- Front of a control panel lying at 50° to horizontal; it also carries the circuit board.
- Datum: outer face of the surround, on its centre line and 4 below the middle of its opening; u right, v up.
- Surround: 3 mm wall, opening 147 wide, v −32 to 40. A foam gasket 4.3 wide and 4 thick behind it is squeezed by a third.
- Board: 134 wide, v −43 to 40, front face 12.9 back; 2.9 screws at (±60, 31.5), (−60, −10.5), (−36, 1), (12, −10.5), (55, −10.5).
- Keys: 7.5 square, 0.25 travel, at u −27.2, −16, −4.8, 28.5, v −10.5, under a closed film on a 0.1 spacer.
- Display: 30.6 x 13.6 at (−16, 5.5). Lamps: 3 mm at (−24, 19.5), (−8, 19.5), (28.5, 19.5).
- Supports: 20.5 back at (±80, 2), (±80, 22), (0, 47), for 4.2 screws.
- Splashes; mains on the board. 4,000 a year.

Water must not reach a board with mains on it, and the plastic must not feed a flame. Flame-retardant ABS, injection moulded, allows face, bosses and drip edge in one piece.

A raised bead with a sloping flank enters the surround with about 0.9 mm of play to each side and centres the panel. Behind it a 2 mm carrier lies 5.7 mm below the datum. The surround takes 3, so the 4 mm gasket is left 2.7 and is squeezed by a third.

Should the gasket leak, the carrier roofs the board's full width. An apron 12 mm long hangs plumb from its lower edge and ends below the board, so drips fall in front of it.

The film has to give over the keys. Reliefs 18 mm square and 0.6 deep let film and spacer flex over more than the key's own 8 mm opening, and leave 1.4 mm of wall.

Six bosses of 7.4 mm set the board's distance; five longer ones reach the supports.

CAD program (FreeCAD, mm):

```python
"""Bezel."""

import math
import FreeCAD as App
import Part
from FreeCAD import Vector

SIDES = (-1, 1)
DRAFT = 1
THIN_ROOT_R = 1.2
RIB_R = 0.8
PILOT = 3.3
BOSS_D = 8.5
PANEL_TILT = 50
BEZEL = (73.5, 40, 34.5, -19, -32, 10)
CARRIER = (88, 54, 44, -19, -38, 8)
FACE_N = -3.5
FACE_T = 2
BOARD_N = -12.9
SEAT_N = -20.5
CARRIER_N = -5.7
APRON_V = -39.5
APRON_L = 12
APRON = App.Placement(Vector(0, APRON_V, CARRIER_N), App.Rotation(Vector(1, 0, 0), 90 - PANEL_TILT))  # hangs plumb before the board's lower edge
KEYS = [(u, -10.5) for u in (-27.2, -16, -4.8, 28.5)]
KEY = 8
KEY_RELIEF, KEY_RELIEF_H, KEY_RELIEF_RISE = 18, 0.6, 1
LAMPS = [(-24, 19.5), (-8, 19.5), (28.5, 19.5)]
DISPLAY_AT, DIGIT_W, DIGIT_H = (-16, 5.5), 10.2, 13.6
BOARD_W = 134
BOARD_HOLES = [(-60, 31.5), (60, 31.5), (-60, -10.5), (-36, 1), (12, -10.5), (55, -10.5)]
STRUT_X = 80
STRUT_VS = (2, 22)
BRIDGE_V = 47


def post(d, height, draft=DRAFT):
    tip_r = d / 2 - abs(height) * math.tan(math.radians(draft))
    return Part.makeCone(d / 2, tip_r, abs(height), Vector(0, 0, 0), Vector(0, 0, math.copysign(1, height)))


def boss(d, height):
    """A post with a rounded root."""
    root = Part.makeCylinder(d / 2 + RIB_R, RIB_R, Vector(0, 0, 0), Vector(0, 0, -math.copysign(1, height)))
    body = root.fuse(post(d, height)).removeSplitter()
    return body.makeFillet(RIB_R, [e for e in body.Edges if abs(e.Length - math.pi * d) < 1e-5])


def shield(sizes, n, grow=0):
    """The arched outline of the control panel and of what frames it."""
    half, top, top_side, low_side, low, radius = (v + grow * s for v, s in zip(sizes, (1, 1, 1, -1, -1, 1)))

    def corner(crown, side):
        """Start, middle and end of the rounding between an arch and the right side."""
        rise = crown - side
        up = math.copysign(1, rise)
        arch_r = (half ** 2 + rise ** 2) / (2 * abs(rise))
        arch_c = Vector(0, crown - up * arch_r, n)
        x = half - radius
        c = Vector(x, arch_c.y + up * math.sqrt((arch_r - radius) ** 2 - x ** 2), n)
        to_arch = (c - arch_c).normalize()
        to_side = Vector(1, 0, 0)
        return [c + d * radius for d in (to_arch, (to_arch + to_side).normalize(), to_side)]

    a, b, c = corner(top, top_side)
    d, e, f = corner(low, low_side)
    a2, b2, c2, d2, e2, f2 = (Vector(-p.x, p.y, p.z) for p in (a, b, c, d, e, f))
    curves = [
        Part.Arc(a, Vector(0, top, n), a2),
        Part.Arc(a2, b2, c2),
        Part.LineSegment(c2, f2),
        Part.Arc(f2, e2, d2),
        Part.Arc(d2, Vector(0, low, n), d),
        Part.Arc(d, e, f),
        Part.LineSegment(f, c),
        Part.Arc(c, b, a),
    ]
    return Part.Wire([curve.toShape() for curve in curves])


def prism(outline, height):
    return Part.Face(outline).extrude(Vector(0, 0, height))


def rounded_box(size, height, radius, u, v, n):
    box = Part.makeBox(size, size, height, Vector(u - size / 2, v - size / 2, n))
    return box.makeFillet(radius, [e for e in box.Edges if e.BoundBox.ZLength > height / 2])


def nearest_edge(shape, point):
    vertex = Part.Vertex(point)
    return min(shape.Edges, key=lambda e: e.distToShape(vertex)[0])


back = FACE_N - FACE_T

# carrier behind the surround; it roofs the whole board
apron_w = BOARD_W + 6
roof = Part.makeBox(apron_w, -APRON_V, FACE_T, Vector(-apron_w / 2, APRON_V, CARRIER_N - FACE_T))
apron = Part.makeBox(apron_w, APRON_L, 1.8, Vector(-apron_w / 2, -APRON_L, -1.8)).transformed(APRON.toMatrix())
roof = roof.fuse(apron).removeSplitter()
roof = roof.makeFillet(THIN_ROOT_R, [nearest_edge(roof, APRON.Base - Vector(0, 0, FACE_T))])
roof = roof.makeFillet(THIN_ROOT_R + FACE_T, [nearest_edge(roof, APRON.Base)])
bezel = prism(shield(CARRIER, CARRIER_N), -FACE_T).fuse(roof).removeSplitter()

# step, round which the gasket lies
step = prism(shield(BEZEL, CARRIER_N, -0.4), FACE_N - CARRIER_N)
pocket = prism(shield(BEZEL, CARRIER_N - FACE_T, -0.4 - FACE_T), back - CARRIER_N + FACE_T)
pocket = pocket.makeFillet(THIN_ROOT_R, [e for e in pocket.Edges if abs(e.CenterOfMass.z - back) < 1e-5])
bezel = bezel.fuse(step).removeSplitter().cut(pocket).removeSplitter()

# raised bead; its flank centres the panel in the surround
outer, inner = (
    Part.makeLoft([shield(BEZEL, FACE_N + rise, grow) for rise, grow in steps], True, True)
    for steps in (((0, -0.4), (1.9, -2.4), (2.5, -3.6)), ((0, -6.6), (1.9, -5.8), (2.5, -4.8)))
)
bezel = bezel.fuse(outer.cut(inner)).removeSplitter()

display_w, display_h = 3 * DIGIT_W + 0.6, DIGIT_H + 0.6
windows = [Part.makeBox(display_w, display_h, FACE_T, Vector(DISPLAY_AT[0] - display_w / 2, DISPLAY_AT[1] - display_h / 2, back))]
windows += [rounded_box(KEY, FACE_T, 2, u, v, back) for u, v in KEYS]
windows += [Part.makeCylinder(2, FACE_T, Vector(u, v, back)) for u, v in LAMPS]
bezel = bezel.cut(windows).removeSplitter()

# reliefs, over which film and spacer flex
reliefs = [rounded_box(KEY_RELIEF, KEY_RELIEF_H, 3, u, v + KEY_RELIEF_RISE, FACE_N - KEY_RELIEF_H) for u, v in KEYS]
bezel = bezel.cut(reliefs[0].multiFuse(reliefs[1:]).removeSplitter()).removeSplitter()

board_boss = boss(6.2, BOARD_N - back)
bezel = bezel.multiFuse([board_boss.translated(Vector(u, v, back)) for u, v in BOARD_HOLES]).removeSplitter()
board_pilot = post(2.35, 8.4, 0.6)
bezel = bezel.cut([board_pilot.translated(Vector(u, v, BOARD_N)) for u, v in BOARD_HOLES]).removeSplitter()

seats = [Vector(0, BRIDGE_V, back)] + [Vector(s * STRUT_X, v, back) for s in SIDES for v in STRUT_VS]
seat_boss = boss(BOSS_D, SEAT_N - CARRIER_N + FACE_T).translated(Vector(0, 0, CARRIER_N - FACE_N))
seat_boss = seat_boss.fuse(post(BOSS_D, -FACE_T)).removeSplitter()
bezel = bezel.multiFuse([seat_boss.translated(p) for p in seats]).removeSplitter()
seat_pilot = post(PILOT - 0.1, SEAT_N - back, -0.6)
bezel = bezel.cut([seat_pilot.translated(p) for p in seats]).removeSplitter()

result = bezel
Part.show(result)
```
